The thumb of our data glove needs a rear shell, over the bone behind the end joint. A tip cover hinges on it, and it holds the angle sensor.

From the hinge axis, in mm, x forward, z up from the nail side, sensor at +y:
- Thumb: 20.5 wide, 18 deep, knuckle at x = -36.
- Tip cover: ears of radius 4.8, outer faces y = -12 and 12.7; swing from 12° past straight to 80°. Past straight, it presses 102° above forward, radius 6 to 8; bent, only at +y, 124° below forward, radius 11 to 13.5.
- Pins: 3 mm shank at -y; 6.95 journal at +y, to y = 14.8.
- Sensor board: 21.9 x 12 x 0.8, inner face y = 15, front end x = 7.5; two screws at x = -10.6, z = ±3.7, 3.2 deep.
- An elastic cord, 2.5 thick, arrives along the -y side; four wires along +y, and beside them a braided limit cord, 0.8 thick, knotted to this shell, which comes taut before the wires do.

Load: 20 N, 27.5 ahead. Ten a year, worn on bare skin.

The cord arrives at the side, so I lash it there: two slots for a cable tie in the -y wall, 17 mm behind the hinge. Inside the plain 1.5 mm wall, the tie's 1 mm band would lie against the skin and leave 21.5 - 1 = 20.5 mm: no play for a 20.5 mm thumb. So a boss thickens the wall outward by 1.1 mm round the slots, to 2.6 mm: 1.6 mm under the cord, and a 1 mm groove on the inside that sinks the band flush. The thumb keeps 21.5 - 20.5 = 1 mm of play. The top runs back 33 mm to a narrow tail, 3 mm short of the knuckle, and the sides end at 22 mm.

PETG, printed top down, fits a one-off size. The bore is 21.5 mm wide and 20.8 mm deep, which leaves room for foam above and below the thumb.

The load gives 550 N mm. Two horns take it at a mean 7 mm when the thumb is past straight, 39 N each. Bent, one heel under the sensor plate takes it at about 12 mm, 45 N. The plain cheek needs no heel and stays a 2.2 mm thick disc.

The sensor plate is 2.8 mm thick with a 0.8 mm pocket, so the board lies flush. Below the pocket the 7 mm bore carries the journal. Blind pilots, 3.8 mm deep, keep the screws' points off the skin.

The part in CadQuery (millimetres):

```python
"""Thumb base."""

import math
import cadquery as cq

HALF, HIGH, BASE, SKIRT, JOINT, DEEP = 12, 11.5, 33, 22, 20.5, 18
FINGER_PLAY = 0.5  # a bore is at least so much wider than its joint
OVER, BEND, NOTCH, STOP, BAND = 12, 80, 44, 8, 12.5
SHELL_WALL = 1.6  # under a tie
BASE_STEP = 0.5
BASE_RISE = 1.4
BASE_FLAT, BASE_SOLE = 6, 5  # half widths of its flat top and of its band under the finger
THUMB_EDGE_R, THUMB_BORE_R = 7, 5
TAIL, TAIL_R = 2.2, 4  # half width
TAIL_RAKE = 2.2  # how far the side walls' rear edges lean back
THUMB_TIE = (-17, 0)  # x, z on the side wall
THUMB_BOSS = (6, 7, 1.1)  # length, width and rise of the boss under that tie: with the 1.5 mm wall it makes up SHELL_WALL and the sunk tie
EAR_R, EAR_GAP, CHEEK_T, CHEEK_BREAK = 4.8, 0.3, 2.2, 0.8
SENSOR_EAR = 0.7  # what the ear and its arm stand out on the sensor's side
EAR_ROOT = 5
ROOT_DEPTH = 2.6
HORN_TOP = 2
HORN_L = 7.5
HEEL_BAND = 2.5
SENSOR_HEEL = 11
SKIN_GAP, SKIN_EDGE_R, PALM_CORNER_R = 5, 0.5, 2
PALM_EDGE = 3.3
FAR = 40  # beyond any shell
PIN_CHAMFER = 0.3
SHANK_BORE = 3
PIN_SINK = 4.2
JOURNAL_BORE = 7
PLATE_X, PLATE_HALF, PLATE_T, PLATE_R = (-15.6, 8.7), 7.2, 2.8, 3
CARRIER_X, CARRIER_HALF, CARRIER_T, CARRIER_R, CARRIER_PLAY = (-14.4, 7.5), 6, 0.8, 1.8, 0.2
CARRIER_SCREWS = ((-10.6, 3.7), (-10.6, -3.7))
CARRIER_PILOT_DEPTH = 3.8
CARRIER_PAD_X = -13.3
SOLDER_ROOM = (2, 5.8, 0.6)  # under those pads
WIRE_WAY = 6
EYE_L, EYE_OUT, EYE_HOLE, EYE_WALL, EYE_LEG, EYE_ROOT = 2.4, 2.7, (1.5, 4.4), 0.8, 1.5, 1.3  # the loop that holds a sensor's wires
LIMIT_EYE, LIMIT_EYE_WALL = (1.7, 3.8), 1.2  # the hole for the limit cord in that loop: from the shell's side, and over its axis
FINGER_PAD = (4.5, 7, 2)
PAD_SQUEEZE = 0.3
LASH_W = 2.3
LIMIT_HOLE = 1.2
TIE_W = 2.5
TIE_T = 1
TIE_PLAY = 0.5
SMALL_PILOT = 1.25


def polar(r, angle):
    return r * math.cos(math.radians(angle)), r * math.sin(math.radians(angle))


def side_plane(y=0.0, x=0.0):
    """A workplane with x and z as its axes, at y; its normal is -y."""
    return cq.Workplane("XZ", origin=(x, y, 0))


def rounded_rect(length, width, radius):
    return cq.Sketch().rect(length, width).vertices().fillet(radius)


def base_section():
    """Flat top, sloping shoulders, upright sides and a flat band under the finger."""
    right = [(BASE_FLAT, high), (half, high - half + BASE_FLAT), (half, half - BASE_SOLE - high), (BASE_SOLE, -high)]
    return right + [(-y, z) for y, z in right[::-1]]


def base_bore():
    """On the sensor's side it is no wider than the joint's, which leaves the carrier's screws their depth."""
    side_wall = HALF - (JOINT + FINGER_PLAY) / 2
    roof = DEEP / 2 + FINGER_PAD[2] * (1 - PAD_SQUEEZE)  # from the finger's axis to the pads' seats
    slope = high - side_wall * math.sqrt(2)

    def flank(way):
        half = HALF - side_wall + (0 if way == 1 else BASE_STEP)
        return [(way * y, z) for y, z in ((BASE_FLAT + slope - roof, roof), (half, BASE_FLAT + slope - half), (half, half - BASE_SOLE - slope), (BASE_SOLE + slope - roof, -roof))]

    return cq.Workplane("YZ").polyline(flank(1) + flank(-1)[::-1]).close().extrude(-BASE).edges("|X").fillet(THUMB_BORE_R)


def palm_edge(angle, knee, band):
    """The shell's edge on the palm side. Out to knee it runs half the skin's gap short of the V's middle line, which lies at angle under the finger's axis; then down to its band's square end."""
    (u, v), (du, dv) = polar(knee, -angle), polar(SKIN_GAP / 2, 90 - angle)
    points = ((SKIN_GAP / 2 / math.sin(math.radians(angle)), 0), (u + du, v + dv), (band, PALM_EDGE - high), (band, -FAR))
    return [(-x, z) for x, z in points]


def skin_edges(shell, bore, palm):
    """The edges in which a shell's bore meets its V."""
    line = cq.Wire.makePolygon([cq.Vector(x, 0, z) for x, z in palm])

    def on_v(p):
        return p.z < 0 and line.distance(cq.Vertex.makeVertex(p.x, 0, p.z)) < SKIN_EDGE_R

    def on_bore(p):
        return bore.val().distance(cq.Vertex.makeVertex(p.x, p.y, p.z)) < 0.01

    return shell.edges().filter(lambda e: all(on_v(e.positionAt(t)) for t in (0.1, 0.5, 0.9)) and on_bore(e.positionAt(0.5)))


def cheek_root(length):
    """Ramps at 45 degrees from the wall up to the plain cheek's face: the next finger's sensor is eased aside, and finds no step to land on."""
    width = 2 * (EAR_R - CHEEK_BREAK)
    grown = length + ROOT_DEPTH, width + 2 * ROOT_DEPTH
    return (
        side_plane(-cheek_face)
        .moveTo(-length / 2, 0).rect(length, width)
        .workplane(offset=-ROOT_DEPTH).moveTo(-grown[0] / 2, 0).rect(*grown)
        .workplane(offset=-ROOT_DEPTH).moveTo(-grown[0] / 2, 0).rect(*grown)
        .loft(ruled=True)
    )


def tie_boss():
    """Thickens the side wall under the thumb's tie; its flanks slope at 45 degrees into the wall."""
    return (
        side_plane(tie_y, THUMB_TIE[0])
        .rect(THUMB_BOSS[0], THUMB_BOSS[1])
        .workplane(offset=-ROOT_DEPTH)
        .rect(THUMB_BOSS[0] + 2 * ROOT_DEPTH, THUMB_BOSS[1] + 2 * ROOT_DEPTH)
        .loft(ruled=True)
    )


half, high = HALF + BASE_STEP, HIGH + BASE_RISE
cheek = HALF + SENSOR_EAR + EAR_GAP  # inner face of the sensor plate
cheek_face = HALF + EAR_GAP + CHEEK_T  # outer face of the plain cheek
tie_y = -half - THUMB_BOSS[2]
run, rise = polar(1, BEND)  # the band ends the skin's gap behind the underside of the bent shell
palm = palm_edge(180 - NOTCH - BEND, SENSOR_HEEL, HIGH * rise - BAND * run + SKIN_GAP)
bore = base_bore()
plate_x = sum(PLATE_X) / 2
plate_outline = rounded_rect(PLATE_X[1] - PLATE_X[0], 2 * PLATE_HALF, PLATE_R)

shell = cq.Workplane("YZ").polyline(base_section()).close().extrude(-BASE).edges("|X").fillet(THUMB_EDGE_R)

# the pointed tail
edge = [(0, FAR), (-SKIRT, FAR), (-SKIRT, half), (-BASE, TAIL)]
tail = (
    cq.Workplane("XY")
    .polyline(edge + [(x, -y) for x, y in edge[::-1]]).close()
    .extrude(FAR, both=True)
    .edges("|Z and <X").fillet(TAIL_R / 2)
)
shell = shell.intersect(tail)

# raised front corners
horns = (
    side_plane()
    .polyline([(0, 0), (0, STOP), (-HORN_TOP, STOP), (-HORN_L, EAR_R - 1), (-HORN_L, 0)]).close()
    .extrude(half, both=True)
)
shell = shell.union(horns)
shell = shell.union(side_plane(cheek, plate_x).placeSketch(plate_outline).extrude(2 * ROOT_DEPTH))  # root of the sensor plate
shell = shell.union(cheek_root(EAR_ROOT)).union(tie_boss())
shell = shell.cut(bore)

# front edge, V on the palm side, and no band under the tail
shoulder = high - half + BASE_FLAT
(x1, z1), (x2, z2) = palm[1:3]
profile = (
    side_plane()
    .polyline([(0, 0), polar(FAR, 90 + OVER), (-BASE, FAR), (-BASE, shoulder), (-SKIRT - TAIL_RAKE, shoulder), (-SKIRT, 0), (-SKIRT, -FAR), *palm[::-1]])
    .close()
    .extrude(FAR, both=True)
    .edges(cq.selectors.NearestToPointSelector((x1, 0, z1)) + cq.selectors.NearestToPointSelector((x2, 0, z2)))
    .fillet(PALM_CORNER_R)
)
shell = shell.intersect(profile)
shell = skin_edges(shell, bore, palm).fillet(SKIN_EDGE_R)

# room for the ears
shell = shell.cut(side_plane(cheek).circle(EAR_R + EAR_GAP).extrude(cheek + HALF + EAR_GAP))

# The broken edge lets the plain cheek slide past the next finger.
plain_cheek = side_plane(-HALF - EAR_GAP).circle(EAR_R).extrude(CHEEK_T).faces("<Y").edges().chamfer(CHEEK_BREAK)
shell = shell.union(plain_cheek)
# the countersunk bore in the plain cheek
shell = shell.copyWorkplane(side_plane(-cheek_face)).cskHole(SHANK_BORE, PIN_SINK, 90, CHEEK_T + EAR_GAP)

# sensor plate
shell = shell.union(side_plane(cheek, plate_x).placeSketch(plate_outline).extrude(-PLATE_T))
# a fist's stop, whose face lies on the V's middle line
heel_l = SENSOR_HEEL + HEEL_BAND
heel = (
    side_plane(cheek)
    .transformed(rotate=(0, 0, -NOTCH - BEND))
    .moveTo(heel_l / 2, -EAR_R / 2)
    .rect(heel_l, EAR_R)
    .extrude(-PLATE_T)
)
shell = shell.union(heel)

floor = cheek + PLATE_T - CARRIER_T
carrier_outline = rounded_rect(CARRIER_X[1] - CARRIER_X[0] + 2 * CARRIER_PLAY, 2 * (CARRIER_HALF + CARRIER_PLAY), CARRIER_R + CARRIER_PLAY)
shell = shell.cut(side_plane(floor, sum(CARRIER_X) / 2).placeSketch(carrier_outline).extrude(-CARRIER_T))
# room for the solder joints
shell = shell.cut(side_plane(floor, CARRIER_PAD_X).placeSketch(rounded_rect(*SOLDER_ROOM)).extrude(SOLDER_ROOM[2]))
# the wires' way out of the pocket
shell = shell.cut(side_plane(floor, PLATE_X[0]).rect(2 * PLATE_R, WIRE_WAY).extrude(-CARRIER_T))
# journal bore
shell = shell.copyWorkplane(cq.Workplane("ZX", origin=(0, floor, 0))).cskHole(JOURNAL_BORE, JOURNAL_BORE + 2 * PIN_CHAMFER, 90, PLATE_T - CARRIER_T)
# blind, so that the screws' points never meet the skin
shell = shell.cut(side_plane(floor).pushPoints(CARRIER_SCREWS).circle(SMALL_PILOT / 2).extrude(CARRIER_PILOT_DEPTH))

# eye for the wires and the limit cord
proud, low, top = EYE_OUT + EYE_HOLE[0] / 2 + EYE_WALL, -EYE_HOLE[1] / 2 - EYE_LEG, LIMIT_EYE[1] + LIMIT_HOLE / 2 + LIMIT_EYE_WALL
eye = (
    cq.Workplane("YZ", origin=(-SKIRT, half + (proud - EYE_ROOT) / 2, (low + top) / 2))
    .placeSketch(rounded_rect(proud + EYE_ROOT, top - low, EYE_LEG))
    .extrude(EYE_L)
)
eye = eye.cut(cq.Workplane("YZ", origin=(-SKIRT, half + EYE_OUT, 0)).placeSketch(rounded_rect(*EYE_HOLE, 0.4)).extrude(EYE_L))
eye = eye.cut(cq.Workplane("YZ", origin=(-SKIRT, half + LIMIT_EYE[0], LIMIT_EYE[1])).circle(LIMIT_HOLE / 2).extrude(EYE_L))
shell = shell.union(eye)

# Two slots for the tie that goes over a tether; the tether runs along x.
slot_z = (LASH_W + TIE_T) / 2
lashing_slots = (
    side_plane(tie_y, THUMB_TIE[0])
    .pushPoints([(0, -slot_z), (0, slot_z)])
    .rect(TIE_W + TIE_PLAY, TIE_T + TIE_PLAY / 2)
    .extrude(1.5 * SHELL_WALL, both=True)
)
shell = shell.cut(lashing_slots)
# sinks the tie into the thick wall, flush with the bore
shell = shell.cut(
    side_plane(tie_y + SHELL_WALL, THUMB_TIE[0])
    .rect(TIE_W + TIE_PLAY, LASH_W + 2 * TIE_T + TIE_PLAY / 2)
    .extrude(-SHELL_WALL)
)

result = shell
```
